Two of these cross each throwable robot, with a wheel at each end and a gear motor inside each end: 80 a year. Count from the middle outward; both ends are alike.

- Side plates hold it in 32.4 mm holes. In the worse section their outer faces are at 72.
- A sleeve with a 32.4 bore sits from 106 to 136. Two M3 grub screws at 115.5 and 130.5, 30° forward of the top, stop it turning and sliding.
- The wheel's nylon bush, 32.25 bore, turns from 136.5 outward.
- A 28 mm gear motor and its 29.8 mm mount slide in. The mount's shoulder meets the end at 162.5. Its two M3 threads, front and rear, are at 154, under the bush.
- A wire duct, 35.8 wide and 16.8 high, passes through the middle from front to rear.

In a drop each wheel pushes up with 860 N at 163.5. In a slanting landing the wheel's foot, 85 below the axle's middle, also takes 430 N sideways. It should also carry off the motors' heat. Grit gets in.

The bush and the motor mount fix the tube at 32 mm outside and 30 inside, so the wall is 1 mm. The material must carry the bending and spread heat: 6061-T6 aluminium does both. The tube is sawn to 325 mm, and hard anodising gives the bush a surface that resists grit.

The moment is 860 x (163.5 - 72) = 78 700 N mm. The wire slot, 36 x 17 mm, is cut through the front and rear walls, near the neutral axis for an upward load. Its section keeps 675 mm³, so the stress is 117 MPa, against a yield of about 275. In a slanting landing the wheel that is pushed outward adds 430 x 85 = 36 550 N mm. Even if the slot took the whole 115 250 N mm, it would see 171 MPa, which still holds. A blow from front or rear finds the slot at its weakest: some 290 mm³ is left, so 860 N from there would bring about 270 MPa, which leaves no margin to the yield. That case needs a test.

The mount's screws lie under the turning bush. Their holes are countersunk through the wall, which puts the heads 0.4 mm below the surface. Small countersunk seats take the points of the grub screws, so the sleeve is held by shape as well as by friction.

The part in build123d (millimetres):

```python
"""Long axle. The origin is its middle; x runs along it, y to the tail and z up. AXLE_END, MOTOR_Z, FIX_Z and LOCK_ZS count outward from SIDE_X."""

from build123d import *

SEAT_Z = 16  # radius of an axle
SIDE_X = 106
AXLE_D, AXLE_WALL, AXLE_END = 2 * SEAT_Z, 1, 56.5  # one drawn tube goes right across, and holds both motors of a pair
WAY_W = 36
WAY_H = 17
MOTOR_Z = 45  # gearbox face
SHAFT_D = 6
MOUNT_T = 6
FIX_Z = MOTOR_Z + MOUNT_T / 2
FIX_HEAD = 6.72
FIX_SINK = 0.4
LOCK_ZS = (9.5, 24.5)
LOCK_ANGLE = 120
LOCK_HOLE = 2
LOCK_SEAT = 3.4
M3 = 3.4
SIDES = (-1, 1)


def radial(angle, r, z):
    """A place on an axle or a round piece, its z pointing outward."""
    return Rot(0, 0, angle) * Pos(r, 0, z) * Rot(0, 90, 0)


def axle_seats(skin_x):
    """Place, hole and countersink of every screw that meets an axle."""
    return [(end * radial(angle, AXLE_D / 2, z), *sizes) for s, end in zip(SIDES, flank(Location(), skin_x, 0))
            for angle, z, *sizes in (*[(s * LOCK_ANGLE, z, LOCK_HOLE, LOCK_SEAT) for z in LOCK_ZS], *[(a, FIX_Z, M3, FIX_HEAD + 2 * FIX_SINK) for a in (0, 180)])]


def flank(section, x, y):
    """Left and right place on the body's side, z pointing outward and x to the tail."""
    return [section * Location(Plane((s * x, y, 0), x_dir=(0, 1, 0), z_dir=(s, 0, 0))) for s in SIDES]


skin_x = SIDE_X

with BuildPart() as tube:
    with BuildSketch(Plane.YZ):
        Circle(AXLE_D / 2)
        Circle(AXLE_D / 2 - AXLE_WALL, mode=Mode.SUBTRACT)
    extrude(amount=skin_x + AXLE_END, both=True)
    with BuildSketch(Plane.XZ):
        SlotOverall(WAY_W, WAY_H)
    extrude(amount=AXLE_D, both=True, mode=Mode.SUBTRACT)
    for at, hole, sink in axle_seats(skin_x):
        with Locations(at):
            CounterSinkHole(hole / 2, sink / 2, SHAFT_D, 90)

result = tube.part
```
